A level shaft runs along an outdoor switch, just beyond the ends of three steel channels. This part holds one of the shaft's bearings on each channel.

Datum: the shaft's axis; x points away from the channel, z up.

- Channel: its upright flange spans z −50 to −2 and ends at x −105. Two M10 bolts pass through it at x −151 and −119, z −34.
- Bearing: a nylon bush that snaps into a Ø48 hole. Its groove is 6.2 mm wide, its flange Ø56, and the flange must seat all round.
- Load: up to 920 N along x, either way, from the shaft's drive.
- The shaft turns by hand, a few times a year.
- Weather: rain, −40 to +40 °C.
- Quantity: 900 a year.

Everything lies in one plane beside the channel's flange, so a flat plate does the job. It is laser-cut from 6 mm S235 and galvanised. The Ø48 seat is bored afterwards and kept free of zinc, because the bush has to snap in.

The plate as drawn does not surely fit the bush's 6.2 mm groove. Zinc adds about 0.07 mm to each face, and hot-rolled sheet may be 0.2 mm over size: 6.34 mm in all, 0.14 mm too thick. So the boring must also face the seat's rim on the channel's side, Ø52, wherever the plate is thicker than 6.1 mm, and leave 6.1 mm at most.

The tail is 52 mm deep and reaches to x −165, with two Ø11 holes for the bolts. The nose ends at x 35, 11 mm outside the bore. Between them the top edge slopes upward and passes 29 mm from the shaft's axis: just outside the bush's flange, which needs 28. The wall there is 5 mm, the thinnest place.

The drive's 920 N acts about 30 mm above the middle of the tail. That bends it with 28 N·m, and a section of 52 x 6 sees 10 MPa. Corners are rounded to 2 mm.

CAD program (FreeCAD, mm):

```python
"""Shaft bearer, drawn flat. The origin lies on the shaft's axis; y is the brief's z, up.
z runs through the plate, from the face under the bush's flange to the face on the channel."""

import FreeCAD as App
import Part
from FreeCAD import Vector

CUT_CORNER = 2
CLEAR = {4: 4.5, 5: 5.5, 6: 6.6, 8: 9, 10: 11, 12: 14, 16: 18}  # clearance holes
CHANNEL_W = 100
CHANNEL_H = 48
PILLAR_L = 1405
PLATE_T = 15
BEAM_Z = PILLAR_L + 2 * PLATE_T
BASE_Z = BEAM_Z + CHANNEL_W
BASE_TOP = BASE_Z + CHANNEL_H
END_HOLES, END_HOLE_DROP = (354, 386), 32
EARTH_X = 505
EARTH_Z = 1585
BEARER_T = 6
BEARER_BORE = 48
BEARER_XS, BEARER_ZS, BEARER_KNEE = (-165, 35), (-56, 42), (-105, -4)  # from the shaft's axis
bore = BEARER_BORE

(tail, nose), (low, high) = BEARER_XS, BEARER_ZS
points = [(tail, low), (nose, low), (nose, high), BEARER_KNEE, (tail, BEARER_KNEE[1])]
outline = Part.makePolygon([Vector(x, y, 0) for x, y in points + points[:1]])
p = Part.Face(outline).extrude(Vector(0, 0, BEARER_T))
corners = [e for e in p.Edges if abs(e.CenterOfMass.z - BEARER_T / 2) < 0.01]
p = p.makeFillet(CUT_CORNER, corners)

holes = [Part.makeCylinder(bore / 2, BEARER_T + 2, Vector(0, 0, -1))]
for x in END_HOLES:
    place = Vector(x - EARTH_X, BASE_TOP - END_HOLE_DROP - EARTH_Z, -1)
    holes.append(Part.makeCylinder(CLEAR[10] / 2, BEARER_T + 2, place))

result = p.cut(holes)
Part.show(result)
```
